Wanted: the sloping top and rear edge of a hinged equipment lid on a beach machine, 20 a year.

The slope starts at the roof's rear edge (datum) and falls 12.9° over 740 mm. There the lid turns vertical and ends 28 mm lower, where its edge presses a 3 mm foam seal down to 2. The lid's side shell meets it all along. The width is 613 mm at the datum, grows evenly to 683 at 157 mm down the slope, and then stays.

An aluminium-framed solar panel, 545 x 610 mm, lies on the slope, centred 312 mm down. It has M4 screws at ±262 across and at 17, 312 and 607 mm. A handle has M6 screws at ±60, 597 mm down. On the vertical edge, 15 mm below the corner, an aerial lead passes 237 mm left of centre; an M5 screw sits 260 mm right, 13 mm below the corner.

Someone lifts this lid daily, in salt air.

A lid that is lifted every day should be light, and salt air rules out plain steel. I use 1.5 mm stainless, laser-cut and folded, then welded to the shell.

Slope and rear edge come from one sheet with a fold between them, so no seam faces the rain at the corner. The folded edge also stiffens the side where the lid is gripped. The upper corners taper to meet the shell.

The solar frame covers most of the slope, so metal under it does little. I cut a 470 x 530 mm window there, which saves about 3 kg and lets the panel's lead through. The frame closes the window, with 30 mm of overlap at the top, 37 at the sides and 50 at the bottom. It is bedded in polyurethane sealant all round: dry, it would let rain in, and salt water between the two metals would eat the aluminium. The wide bottom margin takes the handle's screws, so its pull goes into steel. The remaining holes are plain clearance holes where the fittings need them.

The model, in CadQuery:

```python
"""Lid panel. x to the left, y to the rear, z up; the origin is on the floor under the machine's front wall, and the brief's datum lies at y = 730, z = 775."""

from math import atan2, cos, degrees, radians, sin, tan
import cadquery as cq

SIDES = (1, -1)  # left, right
CLEAR = {3: 3.4, 4: 4.5, 5: 5.5, 6: 6.6, 8: 9, 10: 11, 12: 13.5}

HALF = 340
LENGTH = 1450
SEAM = 580
SKIN = 1.5
OUT, BACK = HALF + SKIN, LENGTH + SKIN
LID_GAP = 2
LID_Z, BROW, ROOF, BEVEL = SEAM + LID_GAP, 610, 775, 35
ROOF_REAR = 730
LID_ANGLE = degrees(atan2(BROW - ROOF, BACK - ROOF_REAR))
LIP_STUD = (-260, 597)
SOLAR_W = 545
SOLAR_L = 610
SOLAR_S = 312
SOLAR_SCREWS = [(x, y) for x in (-262, 262) for y in (-295, 0, 295)]
HANDLE_SPAN, HANDLE_S = 120, 285

# x to the left, y down the slope to the rear, z out of the lid
LID_FACE = cq.Plane(cq.Location((0, ROOF_REAR, ROOF), (LID_ANGLE, 0, 0)))

AERIAL_AT = (182, 595)
SOLAR_HOLES = [(SOLAR_SCREWS, CLEAR[4]), ([(s * HANDLE_SPAN / 2, HANDLE_S) for s in SIDES], CLEAR[6])]

# Folded sheet: the lip and the sloping lid
slope = radians(LID_ANGLE)
inner_brow = BROW - SKIN * tan(radians(90 + LID_ANGLE) / 2)
panel = (
    cq.Workplane("YZ")
    .polyline([
        (BACK, LID_Z),
        (BACK, BROW),
        (ROOF_REAR, ROOF),
        (ROOF_REAR + SKIN * sin(slope), ROOF - SKIN * cos(slope)),
        (BACK - SKIN, inner_brow),
        (BACK - SKIN, LID_Z),
    ])
    .close()
    .extrude(OUT, both=True)
)
panel = panel.edges("|X").edges(cq.selectors.NearestToPointSelector((0, BACK, BROW))).fillet(2 * SKIN)
panel = panel.edges("|X").edges(cq.selectors.NearestToPointSelector((0, BACK - SKIN, inner_brow))).fillet(SKIN)

# Bevelled front corners
knee = BEVEL / sin(-slope)
for s in SIDES:
    corner = (
        cq.Workplane(LID_FACE)
        .polyline([(s * (OUT - BEVEL), 0), (s * OUT, knee), (s * OUT, 0)])
        .close()
        .extrude(2 * SKIN, both=True)
    )
    panel = panel.cut(corner)

# Window under the solar panel
window = cq.Sketch().rect(SOLAR_W - 75, SOLAR_L - 80).vertices().fillet(15)
panel = panel.cut(
    cq.Workplane(LID_FACE).center(0, SOLAR_S - 10).placeSketch(window).extrude(3, both=True)
)

# Screws of the solar panel and the handle
for places, d in SOLAR_HOLES:
    panel = panel.cut(
        cq.Workplane(LID_FACE).center(0, SOLAR_S).pushPoints(places).circle(d / 2).extrude(3, both=True)
    )

# Holes in the lip
for place, d in (((AERIAL_AT[0] + 55, AERIAL_AT[1]), 6), (LIP_STUD, CLEAR[5])):
    panel = panel.cut(
        cq.Workplane("XZ", origin=(0, BACK, 0)).pushPoints([place]).circle(d / 2).extrude(3, both=True)
    )

result = panel
```
